A small satellite carries solar panels on its sides. Through this one, ground crew reach the safety pin and the charging socket. Datum: middle of the panel's lower edge, seen from outside, x right, y up.

- Carry and wire three solar cells, 80 x 40 mm, centred at y 27, 75 and 123. Above each cell lie tabs 7 mm wide, at x -34, -16 and 16.
- Fix to M2.5 threads at x ±27.5, y 3 and 100.
- Keep clear of the guide rails beyond x ±41.5 and of a sail opening above y 156.
- At y 51.1, let through a 5.5 mm knob (x 27.5), the plug for a socket 10 x 2.9 mm (x 5.5) and a lamp's light (x -25).
- An antenna is tied down at y 96. Its thread runs behind the panel, over two resistors 3.2 mm long at x -36.4 and -31.4.
- One a year, for vacuum.

The cells need an insulating carrier with tracks, so the panel is itself a circuit board: 1.6 mm FR4, routed to outline. At 82.6 mm wide it leaves 1.3 mm beside the cells and stays 0.2 mm inside each rail. It is 152 mm high, which ends below the sail's opening.

All three openings lie in the 8 mm strip between the first two cells, and clear of the tabs. The knob's hole is 6.2 mm, with 0.35 mm of play all round and 0.8 mm left to the nearer cell. The plug gets a window of 11 x 5 mm, the lamp a 1.5 mm hole.

Two 1 mm holes at x -39.3 and -28.5 lie just past the outer ends of the resistors, so the thread crosses both and either can melt it. The screw holes are 2.7 mm; a third pair at y 147 stays empty.

The model, in build123d:

```python
"""Access panel. The back panel: a side panel with openings for the safety pin's knob, the service socket and the lamp."""

from build123d import *

FRAME_T, FRAME_H = 8, (4, 101, 148)
CLEAR = {2: 2.2, 2.5: 2.7, 3: 3.2}                  # close clearance holes
PCB_T = 1.6
PANEL_W, PANEL_L = 82.6, 152
PANEL_SCREW_X, PANEL_SCREW_UP = 27.5, 3             # each row lies so far above its frame's underside
TIE_Y = 96
TIE_X = (-39.3, -28.5)
LINE_HOLE = 1
GAP = 15
GAP_LOW = 6.6
CONTROL_H = FRAME_H[0] + FRAME_T + GAP_LOW
PAYLOAD_H, POWER_H, BATTERY_H = (CONTROL_H + k * (PCB_T + GAP) for k in (1, 2, 3))
SWITCH_W = 3.4
SAFETY_X = 27.5
SAFETY_UP = SWITCH_W / 2
SAFETY_H = POWER_H + PCB_T + SAFETY_UP
PORT_X = 5.5
PORT_WINDOW = (11, 5)
KNOB_HOLE, LAMP_X, LAMP_HOLE = 6.2, -25, 1.5


def board(outline, thickness, *holes):
    """A bare board: its outline, and its holes as (diameter, points)."""
    with BuildPart() as part:
        with BuildSketch():
            add(outline)
            for diameter, points in holes:
                with Locations(*points):
                    Circle(diameter / 2, mode=Mode.SUBTRACT)
        extrude(amount=thickness)
    return part.part


PANEL_HOLES = [(s * PANEL_SCREW_X, h - FRAME_H[0] + PANEL_SCREW_UP) for h in FRAME_H for s in (1, -1)]


def make_side_panel():
    with BuildSketch() as outline:
        Rectangle(PANEL_W, PANEL_L, align=(Align.CENTER, Align.MIN))
    return board(outline.sketch, PCB_T, (CLEAR[2.5], PANEL_HOLES), (LINE_HOLE, [(x, TIE_Y) for x in TIE_X]))


with BuildPart() as panel:
    add(make_side_panel())
    with BuildSketch(Pos(0, SAFETY_H - FRAME_H[0])):
        with Locations((SAFETY_X, 0)):
            Circle(KNOB_HOLE / 2)
        with Locations((PORT_X, 0)):
            RectangleRounded(*PORT_WINDOW, 1)
        with Locations((LAMP_X, 0)):
            Circle(LAMP_HOLE / 2)
    extrude(amount=PCB_T, mode=Mode.SUBTRACT)

result = panel.part
```
